Two brush halves under a pool robot turn independently on one 6 x 40 mm steel dowel, and a bracket between them has to hold that dowel firmly at its middle. The dowel's axis lies across the robot, 25.9 mm above the floor. The brush cores end 6.2 mm to each side of the centre plane, and their fins, 27 mm in radius, start at 8.2 mm. Above, two chassis bosses 8.4 mm across, cored for 3.5 mm screws, face down at 56 mm height, 17 mm before and behind the axis, in a tunnel about 60 mm wide, whose roof is at 58 mm height and whose upper corners are rounded to 20 mm. The brushes push along travel with up to 25 N and rub against the bracket's sides. It runs in sandy water; 5,000 a year.

Between the brushes there is 12.4 mm at the cores, so the bracket is a thin plate with a boss. The boss is 12 mm long, which leaves 0.2 mm to each core. It grips the dowel with 0.06 mm of interference.

The brush cores rub on the boss's ends, so I choose acetal, which slides well when wet.

The plate is 3 mm thick and lies along travel, the direction of the push. It widens from 18 mm round the dowel to 24 mm at the foot. There, 25 N x 27 mm = 680 N mm on 3 x 24²/6 = 288 mm³ gives 2.4 MPa.

A foot 3 mm thick takes two screws from below. Its ends are trimmed to the tunnel's rounded corners. The mould parts on the centre plane, and one slide forms the screw holes.

The model, in CadQuery:

```python
"""Centre bracket."""

import cadquery as cq

WALL = 3
CLEAR = {2.9: 3.2, 3.5: 3.8, 4.2: 4.5}
PRESS = 0.06
BELT = 3
LUG = 5
MESH_BITE = 1
BRUSH_WHEEL_R = 41.4
MODULE = 1.25
RING_TEETH = 57
PINION_TEETH = 21
BRUSH_WHEEL_Z = LUG + BELT + BRUSH_WHEEL_R - MESH_BITE  # height of the axis of the geared wheel that drives the brushes
CENTRE_Z = BRUSH_WHEEL_Z - MODULE * (RING_TEETH - PINION_TEETH) / 2
BRACKET_Y = 17
BRACKET_TOP = 56
DOWEL_D = 6
TUNNEL_TOP = 58
SIDE = "YZ"  # sketches are (y, z), depth is x


def mirrored(half):
    """The corners of a right half, from the bottom up, and their mirror images."""
    return [*half, *((-u, v) for u, v in reversed(half))]


TUNNEL = mirrored([(33, 5), (30, TUNNEL_TOP)])

tunnel = (
    cq.Workplane(SIDE)
    .polyline(TUNNEL)
    .close()
    .offset2D(-0.3)
    .extrude(10, both=True)
    .edges("|X and >Z")
    .fillet(20 - 0.3)
)

web = (
    cq.Workplane(SIDE)
    .polyline(mirrored([(9, CENTRE_Z - 9), (BRACKET_Y - 5, BRACKET_TOP - 1)]))
    .close()
    .extrude(1.5, both=True)
    .edges("|X and <Z")
    .fillet(7)
)

foot = (
    cq.Workplane("XY", origin=(0, 0, BRACKET_TOP - WALL))
    .rect(2 * 4.5, 2 * (BRACKET_Y + 3.6))
    .extrude(WALL)
    .edges("|Z")
    .fillet(3)
    .intersect(tunnel)
)

centre = cq.Workplane(SIDE, origin=(0, 0, CENTRE_Z))
boss = centre.circle(12 / 2).extrude(6, taper=1).mirror("YZ", union=True)
bore = centre.circle((DOWEL_D - PRESS) / 2).extrude(6, both=True)

screws = (
    cq.Workplane("XY", origin=(0, 0, BRACKET_TOP - WALL))
    .pushPoints([(0, BRACKET_Y), (0, -BRACKET_Y)])
    .circle(CLEAR[3.5] / 2)
    .extrude(WALL)
)

result = web.union(foot).union(boss).cut(bore).cut(screws)
```
